- Closes the far end of a ball screw stage, guides the screw's tip and stops the carriage.
- Datum: the rail's end face, at the middle of its underside; x outward, z up.
- Rail: 60 mm wide; M3 threads at y = ±26.5, z = 4.5 and 16.5; 3 mm dowels at y = ±7, z = 4.5, standing out 4 mm.
- Screw: axis at z = 23; a 6 x 13 x 5 mm bearing on its tip, from x = 0 to 5, must be free to move lengthwise.
- Carriage: its end face spans y = ±19, z = 9.5 to 34.5. Two push-in buffers, 10 mm across and 9 mm long (15 mm in one stage of three) with stems 3.3 mm thick and 2.8 mm long, stand 3.5 mm proud (9.5 mm) and take 2.7 kN together.
- Cover: underside at z = 43.5, ends at x = 11, M3 screws at x = 5.5, y = ±12.
- The rail's sides stay clear.
- 60 a year.

The cover sets the plate's top and its 11 mm thickness; 59 mm of width keeps it inside the rail. The bearing seat is 5.5 mm deep for a 5 mm bearing, so the screw can grow by 0.5 mm. A 10 mm relief behind it frees the inner ring.

The buffers sit in pockets 12.5 mm wide and 5.5 mm deep at y = ±14, z = 26, where they meet the carriage's face. That leaves 1.6 mm of wall to the bearing seat. In a 2.7 kN stop the plate pries on its lower edge: each upper M3 screw takes 2,700 x 25.5 / 34 = 2 kN, or 400 MPa, which class 8.8 holds.

A closed counterbore at y = ±26.5 would leave a 0.1 mm skin at the side, so the screw heads lie in notches that open outward.

I mill it from 6061, with seat, pockets and dowel holes in one set-up; they must agree with each other.

The model, in build123d:

```python
"""End plate."""

from dataclasses import dataclass, replace
from build123d import *

WAYS = {"+X": (1, 0, 0), "-X": (-1, 0, 0), "+Y": (0, 1, 0), "-Y": (0, -1, 0), "+Z": (0, 0, 1), "-Z": (0, 0, -1)}
PITCH = {2: 0.4, 2.5: 0.45, 3: 0.5, 4: 0.7, 5: 0.8, 6: 1}
CLEARANCE = {2: 2.4, 2.5: 2.9, 3: 3.4, 4: 4.5, 5: 5.5, 6: 6.6}  # ISO 273, medium
COUNTERBORE = {3: 5.8, 4: 8, 5: 9.5, 6: 11}
SUNK_HEAD = 2.24  # ISO 10642: head over thread
DRILL_POINT = 0.3  # length of a 118 degree point over its diameter
PIN_SLIP = 3.03


@dataclass(frozen=True)
class Holes:
    """Like holes, entered from the face that looks along side. size is the screw or pin that they are for."""
    side: str
    at: list
    size: float
    depth: float
    kind: str = "clear"  # clear, drill, ream or tap
    through: bool = True
    recess: float = 0  # depth of the counterbore
    sunk: bool = False
    fine: float = 0  # pitch, if not coarse

    @property
    def d(self):
        return CLEARANCE[self.size] if self.kind == "clear" else self.size

    @property
    def pitch(self):
        return self.fine or PITCH[self.size]

    @property
    def drill(self):
        if self.kind == "tap":
            return round((self.size - self.pitch) * 20) / 20
        return round(self.d - 0.2, 1) if self.kind == "ream" else self.d

    @property
    def drill_depth(self):
        return self.depth + (1.6 * self.pitch if self.kind == "tap" else 0.6 if self.kind == "ream" else 0)

    def frames(self, below=0):
        return [Location(Plane(p, z_dir=WAYS[self.side])) * Pos(0, 0, -below) for p in self.at]

    def seats(self):
        return self.frames(self.recess)

    def reversed(self):
        return replace(self, side={"+": "-", "-": "+"}[self.side[0]] + self.side[1])


def grid(xs, ys, zs):
    return [(x, y, z) for x in xs for y in ys for z in zs]


def apart(span, middle=0):
    return middle - span / 2, middle + span / 2


AXIS = 23  # height of the screw
BODY_WIDTH, BODY_LOW, BODY_TOP, BODY_CORNER = 59, 0.5, 43.5, 1
END_PLATE, END_NOTCH, END_NOTCH_DEPTH = 11, 6.2, 3.5
END_BEARING = (6, 8.2, 13, 5)  # 686
END_RELIEF = 10
END_FLOAT = 0.5
COVER_GROOVE_SPAN = 24
BUFFER_STEM = 3
BUFFER_POCKET = (12.5, 5.5)
RAIL_END_Y, RAIL_END_Z, RAIL_PIN_Y = apart(53), (4.5, 16.5), apart(14)
HOUSING_PINS = Holes("+X", grid([0], RAIL_PIN_Y, RAIL_END_Z[:1]), PIN_SLIP, 4.5, "ream", False)
END_PINS = replace(HOUSING_PINS, side="-X")
END_SCREWS = Holes("+X", grid([END_PLATE - END_NOTCH_DEPTH], RAIL_END_Y, RAIL_END_Z), 3, END_PLATE - END_NOTCH_DEPTH)
END_BUFFERS = Holes("-X", grid(BUFFER_POCKET[1:], apart(28), [AXIS + 3]), BUFFER_STEM, BUFFER_STEM + 0.2, "drill", False)
HOUSING_COVER_THREADS, END_COVER_THREADS = [Holes("+Z", grid([x], apart(COVER_GROOVE_SPAN), [BODY_TOP]), 3, 6, "tap", False) for x in apart(END_PLATE)]
HANGING = (Align.CENTER, Align.CENTER, Align.MAX)
CUT = Mode.SUBTRACT


def round_x(d, xs, y=0, z=0, mode=Mode.ADD):
    with Locations((sum(xs) / 2, y, z)):
        Cylinder(d / 2, abs(xs[1] - xs[0]), rotation=(0, 90, 0), mode=mode)


def cut_holes(*tables):
    for h in tables:
        with Locations(*h.frames()):
            Cylinder(h.d / 2, h.depth, align=HANGING, mode=CUT)
            if h.recess:
                Cylinder(COUNTERBORE[h.size] / 2, h.recess, align=HANGING, mode=CUT)
            if h.sunk:
                Cone(0, SUNK_HEAD * h.size / 2, SUNK_HEAD * h.size / 2, align=HANGING, mode=CUT)
            if not h.through:
                Cylinder(h.drill / 2, h.drill_depth, align=HANGING, mode=CUT)
                with Locations((0, 0, -h.drill_depth)):
                    Cone(0, h.drill / 2, DRILL_POINT * h.drill, align=HANGING, mode=CUT)


def notches(holes, width, inward=0):
    """Rooms for screw heads, open to the nearer side of a stage."""
    with BuildSketch(Plane.YZ.offset(holes.at[0][0])) as sketch:
        with Locations(*[(y + (width - inward) / 2 * (1 if y > 0 else -1), z) for _, y, z in holes.at]):
            SlotCenterToCenter(width + inward, width)
    return sketch.sketch


def body_section():
    with BuildSketch(Plane.YZ) as sketch:
        with Locations((0, BODY_LOW)):
            Rectangle(BODY_WIDTH, BODY_TOP - BODY_LOW, align=(Align.CENTER, Align.MIN))
        chamfer(sketch.vertices().group_by(Axis.Y)[-1], BODY_CORNER)
    return sketch.sketch


seat = END_BEARING[3] + END_FLOAT
with BuildPart() as plate:
    extrude(body_section(), END_PLATE)
    round_x(END_BEARING[2], (0, seat), 0, AXIS, CUT)
    round_x(END_RELIEF, (0, seat + 1), 0, AXIS, CUT)
    chamfer(plate.edges().filter_by(GeomType.CIRCLE).group_by(Axis.X)[0], 0.4)
    extrude(notches(END_SCREWS, END_NOTCH), END_NOTCH_DEPTH, mode=CUT)
    for floor, y, z in END_BUFFERS.at:
        round_x(BUFFER_POCKET[0], (0, floor), y, z, CUT)
    cut_holes(END_SCREWS, END_PINS, END_BUFFERS, END_COVER_THREADS)

result = plate.part
```
